All control modules of the sprayer sit on one plate, wired on the bench and lowered into a die-cast box.

Datum: the box's centre, x across, y along. Inside it measures 302 x 612 mm. Lid posts 15 mm in diameter fill the corners at x ±144, y ±299. Connectors stand 4 mm in from the walls. Four M5 bosses carry the plate at x ±132, y ±215.

Each module has two M4 screws in line along y. As x/y/pitch: -5/255/30, -100/185/94, -35/190/74, 40/185/84, 92/80/114, -105/60/114, -10/85/94, 115/-35/94, -40/-15/84, 35/-20/74, -25/-125/99, 12/-215/46, 104/196/84, -108/-75/94, -65/-250/59. A circuit board stands on four M3 pillars at x 80 ±35, y -165 ±60.

The modules weigh 3.4 kg and are changed from above. The box shakes with the machine. Twenty a year.

Modules are changed from above with the plate in place, so nobody can hold a nut underneath. The plate itself must carry the threads: 30 of M4 and four of M3.

I use 4 mm mild steel, zinc-plated. An M4 screw gets more than five turns in it, and steel threads stand repeated changes better than soft aluminium. The price is weight, about 5.2 kg.

The outline is 286 x 576 mm. Lengthwise it stops 3.5 mm short of the lid posts. Across, it leaves 8 mm to each wall, so it passes the connectors with 4 mm to spare on its way down. The corners are rounded to 8 mm.

Four 5.5 mm holes take the M5 screws into the box's bosses. The plate is laser-cut, then drilled and tapped, which suits 20 a year: a changed module means a changed cutting file and no tool.

The model, in build123d:

```python
"""Gear plate."""

import math
from build123d import *

METRIC = {3: (0.5, 3.4, 5.5, 2, 4), 4: (0.7, 4.5, 7, 2.8, 5), 5: (0.8, 5.5, 8, 3.5, 6.2), 6: (1, 6.6, 10, 4, 7), 8: (1.25, 9, 13, 5.3, 9.2),
          10: (1.5, 11, 16, 6.4, 11.4), 12: (1.75, 12.5, 18, 7.5, 14.4), 16: (2, 16.5, 24, 10, 19.6), 20: (1.5, 21, 30, 12.5, 24)}
CLEAR = {d: row[1] for d, row in METRIC.items()}


def outline(points):
    """A face through corners (x, y) or (x, y, radius)."""
    with BuildSketch() as sketch:
        Polygon(*[tuple(p)[:2] for p in points], align=None)
        for x, y, r in (p for p in points if isinstance(p, tuple) and len(p) > 2):
            fillet(min(sketch.vertices(), key=lambda v: math.hypot(v.X - x, v.Y - y)), r)
    return sketch.sketch


def plate(corners, t, holes=(), slots=()):
    """Flat sheet, centred on z = 0. holes: (x, y, d); slots: (x, y, width, travel, degrees)."""
    with BuildPart() as sheet:
        with BuildSketch():
            add(outline(corners))
            for size in sorted({d for _, _, d in holes}):
                with Locations(*[(x, y) for x, y, d in holes if d == size]):
                    Circle(size / 2, mode=Mode.SUBTRACT)
            for x, y, d, travel, degrees in slots:
                with Locations((x, y)):
                    SlotCenterToCenter(travel, d, rotation=degrees, mode=Mode.SUBTRACT)
        extrude(amount=t / 2, both=True)
    return sheet.part


def oblong(w, h, r, x=0, y=0):
    return [(x + i * w / 2, y + j * h / 2, r) for i, j in ((-1, -1), (1, -1), (1, 1), (-1, 1))]


BOX = (310, 620, 150)
GEAR_PLATE_T = 4
PLATE_SCREWS = [(x, y) for x in (-132, 132) for y in (-215, 215)]
MODULES = {"Minus bar": ((120, 16, 58), (-5, 255)), "Main fuse": ((36, 80, 32), (-100, 185)), "Contactor": ((60, 60, 45), (-35, 190)), "Branch fuses": ((56, 70, 32), (40, 185)),
           "Converter": ((70, 100, 38), (92, 80)), "Pump converter": ((55, 100, 38), (-105, 60)),
           "Solar regulator": ((60, 80, 30), (-10, 85)), "Autopilot": ((45, 80, 22), (115, -35)), "Satellite receiver": ((55, 70, 20), (-40, -15)), "Radio": ((35, 60, 16), (35, -20)),
           "Computer": ((90, 85, 45), (-25, -125)), "Pump relay": ((32, 32, 40), (12, -215)), "Fuse block": ((40, 70, 30), (104, 196)),
           "Stop receiver": ((50, 80, 30), (-108, -75)), "Safety relay": ((110, 45, 40), (-65, -250))}
MODULE_EAR = 7
BOARD = (80, 130)
BOARD_AT = (80, -165)
BOARD_EDGE = 5
BOARD_HOLES = [(i * (BOARD[0] / 2 - BOARD_EDGE), j * (BOARD[1] / 2 - BOARD_EDGE)) for i in (-1, 1) for j in (-1, 1)]


def module_ears(name):
    return [(0, s * (MODULES[name][0][1] / 2 + MODULE_EAR)) for s in (-1, 1)]


MODULE_SCREWS = [(x + dx, y + dy) for name, (_, (x, y)) in MODULES.items() for dx, dy in module_ears(name)]
BOARD_SCREWS = [(BOARD_AT[0] + x, BOARD_AT[1] + y) for x, y in BOARD_HOLES]

holes = [(x, y, CLEAR[5]) for x, y in PLATE_SCREWS] + [(x, y, 4) for x, y in MODULE_SCREWS] + [(x, y, 3) for x, y in BOARD_SCREWS]  # M4 and M3 tapped

result = plate(oblong(BOX[0] - 24, BOX[1] - 44, 8), GEAR_PLATE_T, holes)
```
